- Job: hold a scaffold ledge on an elevator guide rail. 400 a year, one per bracket.
- Datum: middle of the ledge's lower back edge; x along the ledge, y toward the rail, depths downward.
- Ledge: structural steel angle with its heel at the back edge, flat underside at depth 0, fixed permanently on top. It needs 25.4 mm of support in front of the datum and locating at its back edge.
- Rail: upright blade 15.9 to 19.1 mm thick, at least 33 mm of it plain; nose at y = 11 mm.
- Six cup-point set screws, 5/8-11 UNC x 44.5 mm, in facing pairs along x at y = 20.6 mm, depths 19, 57.2 and 95.3 mm. Each pushes with 30 kN. Heads must never touch this part.
- Rating label, 38.1 x 95.3 x 0.5 mm, faces forward at depths 92 to 187 mm and needs protection from knocks.
- Ledge load: 5.5 kN, up to 67 mm in front of the datum, or 2.75 kN centred 419 mm to one side.
- The blade must be able to lie flat on one side, to square the ledge.

Three screws push each side outward with 90 kN, so this is a solid U sawn from 75 x 65 mm bright S355 bar, with no joint at the jaw roots. The slot is milled right through, 22.2 mm wide. Reliefs of 4 mm radius ease its roots and let a blade with lightly broken edges lie flat on either jaw.

Jaws of 26.4 mm give more than one diameter of thread and keep the heads 11.7 mm clear on the thin blade. The web is 30.9 mm thick at its thinnest, behind the label recess, where the screws alone give a nominal 164 MPa. The peak in the reliefs, with a one-sided load added, is to be tested.

Its foot, 190.5 mm below the ledge, bears on the rail's nose, 133 mm below the middle screw, so the ledge's forward load pulls on the screws with only 5.5 x 88 / 133 = 3.6 kN.

A 3 mm shoulder behind the seat locates the ledge for welding. The 2.5 mm recess shelters the label.

The part in FreeCAD (millimetres):

```python
"""Clamp block. Origin: middle of the lower front edge. The jaws point to +y."""

import math

import FreeCAD as App
import Part
from FreeCAD import Vector

INCH = 25.4
BLOCK_W = 75
BLOCK_D = 65
BLOCK_H = 7.5 * INCH  # under the angle
SEAT = 1 * INCH  # how far the block reaches under the angle
SHOULDER = 3  # behind the seat; it locates the heel for welding
SLOT_W = 7 / 8 * INCH  # for T guide rail blades of 5/8 to 3/4 in (ISO 7465 T89, T127, T140-1)
SLOT_DEPTH = 1.125 * INCH  # the floor bears on the rail's nose and keeps it 5 mm off the heel weld
RELIEF_R = 4  # a round groove at the root of each jaw eases the notch
RELIEF_DEPTH = 3  # below the floor, so that the blade can lie flat on either jaw
RECESS_W = 1.75 * INCH
RECESS_H = 103
RECESS_DEPTH = 2.5
RECESS_R = INCH / 4
SCREWS_PER_ROW = 3
ROW_PITCH = 1.5 * INCH
ROW_EDGE = 0.75 * INCH  # from the back of the block, and the same below the seat
SCREW_D = 5 / 8 * INCH
RELIEF_PITCH = SLOT_W - 2 * RELIEF_R
ROW_Y = BLOCK_D - ROW_EDGE
ROW_Z = [BLOCK_H - ROW_EDGE - i * ROW_PITCH for i in range(SCREWS_PER_ROW)]

# U section: two jaws with relieved roots, and a web
floor_y = BLOCK_D - SLOT_DEPTH
relief_x = RELIEF_PITCH / 2
relief_y = floor_y - RELIEF_DEPTH + RELIEF_R
floor_x = relief_x - math.sqrt(RELIEF_R**2 - (relief_y - floor_y) ** 2)  # half the floor's width
outline = Part.makePolygon([
    Vector(-SLOT_W / 2, relief_y, 0),
    Vector(-SLOT_W / 2, BLOCK_D, 0),
    Vector(-BLOCK_W / 2, BLOCK_D, 0),
    Vector(-BLOCK_W / 2, 0, 0),
    Vector(BLOCK_W / 2, 0, 0),
    Vector(BLOCK_W / 2, BLOCK_D, 0),
    Vector(SLOT_W / 2, BLOCK_D, 0),
    Vector(SLOT_W / 2, relief_y, 0),
])
root = [
    Part.Arc(
        Vector(SLOT_W / 2, relief_y, 0),
        Vector(relief_x, relief_y - RELIEF_R, 0),
        Vector(floor_x, floor_y, 0),
    ).toShape(),
    Part.LineSegment(Vector(floor_x, floor_y, 0), Vector(-floor_x, floor_y, 0)).toShape(),
    Part.Arc(
        Vector(-floor_x, floor_y, 0),
        Vector(-relief_x, relief_y - RELIEF_R, 0),
        Vector(-SLOT_W / 2, relief_y, 0),
    ).toShape(),
]
section = Part.Face(Part.Wire(outline.Edges + root))
block = section.extrude(Vector(0, 0, BLOCK_H + SHOULDER))

# Seat of the angle
seat = Part.makeBox(BLOCK_W, SEAT, SHOULDER, Vector(-BLOCK_W / 2, 0, BLOCK_H))
block = block.cut(seat)

# Tag recess, open at the bottom
recess = Part.makeBox(
    RECESS_W, RECESS_DEPTH, 2 * RECESS_H, Vector(-RECESS_W / 2, 0, -RECESS_H)
)
corners = [e for e in recess.Edges if abs(e.Vertexes[0].Y - e.Vertexes[1].Y) > 1e-6]
recess = recess.makeFillet(RECESS_R, corners)
block = block.cut(recess)

# 5/8-11 UNC threads, in line through both jaws so that each pair squeezes the blade
screws = [
    Part.makeCylinder(SCREW_D / 2, 2 * BLOCK_W, Vector(-BLOCK_W, ROW_Y, z), Vector(1, 0, 0))
    for z in ROW_Z
]
result = block.cut(screws)
Part.show(result)
```
